A lift motor has to sit on the nose of a drone's boom and come off again for service. The motor's flat base is 78 mm across, with four M4 threads, 7 mm deep, on a 35 mm circle. The boom ends in a nylon cup whose rim is 88 mm outside and 80.4 mm in the bore, 10 mm deep. Four M3 screws enter the cup radially, 5.5 mm below the rim and in line with the motor's screws. Full thrust is 110 N upward with 3.2 N m of torque, and the motor runs hot. We build 300 of these mounts a year.

A hot motor on a nylon cup calls for metal between them, so the seat is turned from 6061-T6 bar and anodised. A disc 88 mm across and 3.5 mm thick lies on the rim. Below it a skirt, 80 mm outside and 9 mm deep, enters the bore with 0.2 mm of play all round and stays clear of its floor.

The skirt is 4 mm thick, which gives the M3 screws eight turns of thread. Each one holds 110 / 4 = 28 N of thrust and 3.2 / (4 x 0.04) = 20 N from torque, little for an M3.

The motor is screwed on from below through 4.5 mm holes before the seat goes into the cup; M4 x 10 screws then reach 6.5 mm into its base. Four milled arc slots inside the skirt take out about 6 g. There is also a 15 mm centre hole. The top and bottom outer edges have 0.5 mm chamfers, and the lower one leads the skirt in.

The model, in build123d:

```python
"""Front seat. Its top face, under the motor, is z = 0; the cup's rim is at z = -3.5."""

from build123d import *

M4 = 4.5
SEAT_D, SEAT_T, SEAT_SKIRT, SEAT_BORE, MOTOR_PCD, SLOT_R, SLOT_W, SLOT_ARC = 88, 3.5, 9, 15, 35, 32, 6, 42
SKIRTS = ((80, 72), (52, 44))  # outside and bore: the first pair is this seat's, the second belongs to another seat and is not used here
SEAT_SCREW_DROP = 5.5
HIGH = (Align.CENTER, Align.CENTER, Align.MAX)
SEAT_SCREWS = (range(45, 360, 90), range(0, 360, 60))


def seat_slot(wide):
    return SlotArc(Edge.make_circle(SLOT_R, start_angle=-SLOT_ARC / 2, end_angle=SLOT_ARC / 2), wide, mode=Mode.PRIVATE)


kind = 0

outside, bore = SKIRTS[kind]
with BuildPart() as disc:
    Cylinder(SEAT_D / 2, SEAT_T, align=HIGH)
    Cylinder(outside / 2, SEAT_T + SEAT_SKIRT, align=HIGH)
    chamfer(disc.edges().group_by(Axis.Z)[0] + disc.edges().group_by(Axis.Z)[-1], 0.5)
    with Locations((0, 0, -SEAT_T)):
        Cylinder(bore / 2, SEAT_SKIRT, align=HIGH, mode=Mode.SUBTRACT)
    Hole(SEAT_BORE / 2)
    with PolarLocations(MOTOR_PCD / 2, 4, 45):
        Hole(M4 / 2)
    with BuildSketch():
        add([seat_slot(SLOT_W).rotate(Axis.Z, a) for a in range(0, 360, 90)])
    extrude(amount=-SEAT_T, mode=Mode.SUBTRACT)
    with Locations([Rot(0, 0, a) * Pos(outside / 2, 0, -SEAT_T - SEAT_SCREW_DROP) * Rot(0, 90, 0) for a in SEAT_SCREWS[kind]]):
        Hole(1.5, 6)

result = disc.part
```
